A torch's stem passes down through a robot wrist full of spinning, greased gears. A fixed guide must keep the two apart. Datum: the wrist's top face, z = 0, on the twist axis; mm.

- Hangs in the wrist's top: recess 38 diameter and 2 deep, then a bore of 33, where retaining compound holds it.
- Stem: 16 diameter, turning inside the guide, passed through from below.
- The cable's coupling sits in the guide's top: 30 diameter, 48 deep.
- Gears leave a radius of 18 free down to z = -60. Below that, the guide runs through a spinning bore of 21.
- A ball bearing, 20 × 27 × 4, steadies the lower end between z = -154 and -158.
- Hardly any load. 60 a year.

Two diameters settle this part. The lower tube has to lie between a 16 mm stem and a spinning 21 mm bore: 20 mm outside and 17 mm inside leave 0.5 mm a side to each, with a wall of 1.5 mm. The bearing's 20 mm bore fits the same outside, so no step is needed there.

The top widens to a cup, 33 mm outside and 30.2 mm inside, that takes the coupling 49 mm deep. Its 4 mm floor ends at z = -53, above the gears below it. A collar, 36 × 1.9 mm, sets the height in the wrist's recess and stays 0.1 mm below the wrist's top face.

It is turned from hollow bar, held by the tailstock because it is 158 mm long and slim; then the cup is bored. Stainless 304 needs no plating that would change the bearing's fit or flake into the gears. Tumbling rounds the ends.

The model, in build123d:

```python
"""Cable guide. It hangs from its collar, which lies just under the wrist's top at z = 0."""

from build123d import *

WRIST_DROP = 122
WRIST_TOP = 42
TOOL_RECESS_DEPTH = 6
COUPLING = (30, 48)


def turned(profile, plane=Plane.XY, mode=Mode.ADD):
    """Revolves (radius, height) points about the plane's normal."""
    with BuildSketch(Plane(plane.origin, plane.x_dir, -plane.y_dir)) as section:
        Polygon(*profile, align=None)
    revolve(section.sketch, Axis(plane.origin, plane.z_dir), mode=mode)


GUIDE, GUIDE_COLLAR = (20, 1.5, WRIST_TOP + WRIST_DROP - TOOL_RECESS_DEPTH), (36, 2)  # tube that leads the torch's stem through the gears' room
GUIDE_CUP = (33, COUPLING[1] + 1, 4)  # its top takes the coupling: diameter, depth, floor

r, hole, low, (collar, t) = GUIDE[0] / 2 - 0.01, GUIDE[0] / 2 - GUIDE[1], -GUIDE[2], GUIDE_COLLAR
cup, well, floor, foot = GUIDE_CUP[0] / 2 - 0.01, COUPLING[0] / 2 + 0.1, -GUIDE_CUP[1], -GUIDE_CUP[1] - GUIDE_CUP[2]
with BuildPart() as guide:
    turned([(hole, low), (r - 0.4, low), (r, low + 0.4), (r, foot), (cup - 0.5, foot), (cup, foot + 0.5), (cup, -t), (collar / 2, -t), (collar / 2, -0.1),
            (well + 0.5, -0.1), (well, -0.6), (well, floor), (hole, floor)])

result = guide.part
```
